This cam decides when a pool cleaner goes straight and when it turns. One turn of it equals 14.9 m of travel. We want three straight runs of 3 to 5 m in that turn, and between them three unequal turns of at least 90° each. With the left wheels reversed, the cleaner turns about 21° per degree of cam.

It runs on a fixed 6.35 steel shaft. Measure along the shaft from the last reduction gear's wheel face. That gear's 12-tooth pinion (module 1, outside diameter 14.4) projects 5.8 and drives the cam, counterclockwise as seen from the gear. The follower is a roller of 9 diameter and 8.2 width, centred at 22.75. Its axis must stand 40.5 from the shaft for straight and 36.5 for turning; the reversing teeth begin to mesh at about 37.8. Springs press it on with 26 N and 14 N respectively.

A stop stands at 36.3, and the body's floor is 37.5 from the shaft. Wet, no grease; 60,000 a year.

The roller's positions fix two radii: 36 on the lands and 32 in the notches. What remains is how to share out 360°.

Three lands of 86.7° give 3.6 m each, and part of the ramps adds to that. The notches are 29, 33 and 38° wide. Less their ramps, their floors are 5, 9 and 14°. The roller touches the ramps first, so it lies on the floors for only 1.7, 5.7 and 10.7°; in the shortest notch that is 36° of turning. But its axis stays within 37.8, where the reversing teeth mesh, for 11, 15 and 20°, worth about 230, 315 and 420°.

The falling ramp takes only 8°, since the springs do the work there. The rising one takes 16°. Lifting 26 N by 4 mm then costs 0.37 N·m before friction; 8° would double it.

Acetal suits a wet track and bore. A toothed socket slides over the gear's pinion, so no separate coupling is needed. The track is 6 wide on a 2.5 rim, hollow behind. Beyond the socket, 12.8 of 6.5 bore runs on the shaft and keeps the cam upright. The hub's end stops 0.25 short of the stop.

The model, in CadQuery:

```python
"""Cam. Along z, from the last reduction gear's wheel face, where its hub begins."""

import cadquery as cq
from math import acos, cos, degrees, pi, radians, sin, tan

WALL = 2.5  # of the mouldings
DRAFT = 0.6  # degrees
LEAD_IN = 0.5  # the chamfer of a bore that a shaft must find
PRESSURE = radians(20)
THIN = 0.1
HUB_PINION = (12, 0.3, 7.2, 5.05)
SHAFT_CLOSE = 6.5
STACK_X, STACK_PITCH, STACK_FACE, STAGES = -36.5, 10.5, 4.5, 3  # three gears on each of two shafts
CAM_R, CAM_LOW_R, CAM_X, CAM_END = 36, 32, (-87, -93), -103.3  # the notches' floor sets the depth of the reversing mesh
CAM_NOTCHES, CAM_RAMPS = (29, 33, 38), (8, 16)  # degrees of each mouth, and of its falling and its rising ramp


def peg(radius, start, end, angle):
    """A round, true to size at start, that narrows by angle toward end."""
    height = abs(end - start)
    way = cq.Vector(0, 0, 1 if end > start else -1)
    return cq.Solid.makeCone(radius, radius - height * tan(radians(angle)), height, cq.Vector(0, 0, start), way)


def lead_ins(diameter, low, high):
    return [peg(diameter / 2 + LEAD_IN + 0.2, end - way * 0.2, end + way * (LEAD_IN + 0.3), angle=45) for end, way in ((low, 1), (high, -1))]


def waisted(diameter, low, high):
    """A running bore, which two core pins form from its ends."""
    middle = (low + high) / 2
    return [*(peg(diameter / 2, middle, end, angle=-DRAFT) for end in (low - 1, high + 1)), *lead_ins(diameter, low, high)]


def polar(radius, angle):
    return radius * cos(angle), radius * sin(angle)


def half_tooth(gear, radius, thin):
    """Half the angle that an involute tooth takes at that radius."""
    pitch, involute = gear[0] / 2, lambda a: tan(a) - a
    return (pi / 2 + 2 * gear[1] * tan(PRESSURE) - thin) / (2 * pitch) + involute(PRESSURE) - involute(acos(min(pitch * cos(PRESSURE) / radius, 1)))


def gear_outline(gear, grow=0.0, z=0.0):
    """Teeth with curved flanks, the first on +x."""
    teeth, tip, root, thin = gear[0], gear[2] + grow, gear[3] + grow, THIN - 2 * grow / cos(PRESSURE)
    flank = [(r, half_tooth(gear, r, thin)) for r in (root, (root + tip) / 2, tip)]
    outline = cq.Workplane("XY", origin=(0, 0, z))
    for k in range(teeth):
        rise, fall = ([polar(r, 2 * pi * k / teeth + way * a) for r, a in flank] for way in (-1, 1))
        outline = outline.lineTo(*rise[0]) if k else outline.moveTo(*rise[0])
        outline = outline.threePointArc(rise[1], rise[2]).lineTo(*fall[2]).threePointArc(fall[1], fall[0])
    return outline.close().val()


def toothed(gear, start, end, grow=0.0):
    """Teeth along z, true to size at start and drafted toward end."""
    less = abs(end - start) * tan(radians(DRAFT))
    return cq.Solid.makeLoft([gear_outline(gear, grow, start), gear_outline(gear, grow - less, end)], True)


def cam_body(start, end, inset):
    """Three lands, and between them three notches of growing length; the middle of a land lies on +x."""
    land, sections = (360 - sum(CAM_NOTCHES)) / len(CAM_NOTCHES), []
    for z, less in ((start, inset), (end, inset + abs(end - start) * tan(radians(DRAFT)))):
        at, side = land / 2, degrees(less / CAM_R) * 0.35
        outline = cq.Workplane("XY", origin=(0, 0, z)).moveTo(*polar(CAM_R - less, radians(at - side)))
        for mouth in CAM_NOTCHES:
            floor = (at + CAM_RAMPS[0] - side, at + mouth - CAM_RAMPS[1] + side)
            marks = [(CAM_LOW_R, floor[0]), (CAM_LOW_R, sum(floor) / 2), (CAM_LOW_R, floor[1]), (CAM_R, at + mouth + side),
                (CAM_R, at + mouth + land / 2), (CAM_R, at + mouth + land - side)]
            p = [polar(r - less, radians(a)) for r, a in marks]
            outline = outline.lineTo(*p[0]).threePointArc(p[1], p[2]).lineTo(*p[3]).threePointArc(p[4], p[5])
            at += mouth + land
        sections.append(outline.close().val())
    return cq.Solid.makeLoft(sections, True)


CAM_HUB_X = STACK_X - (STAGES - 0.5) * STACK_PITCH - STACK_FACE  # the face of the last reduction gear

near, far, end = (CAM_HUB_X - x for x in (*CAM_X, CAM_END))
part = (
    cq.Workplane(obj=cam_body(far, near, 0))
    .cut(cam_body(near - 1, far - WALL, WALL))
    .union(peg(9.5, far - 1, 0, angle=0.8))
    .union(peg(SHAFT_CLOSE / 2 + WALL, far, end, angle=1))
    .cut(toothed(HUB_PINION, 0, far - WALL, grow=0.14))
)
for pin in waisted(SHAFT_CLOSE, far - WALL, end):
    part = part.cut(pin)

result = part
```
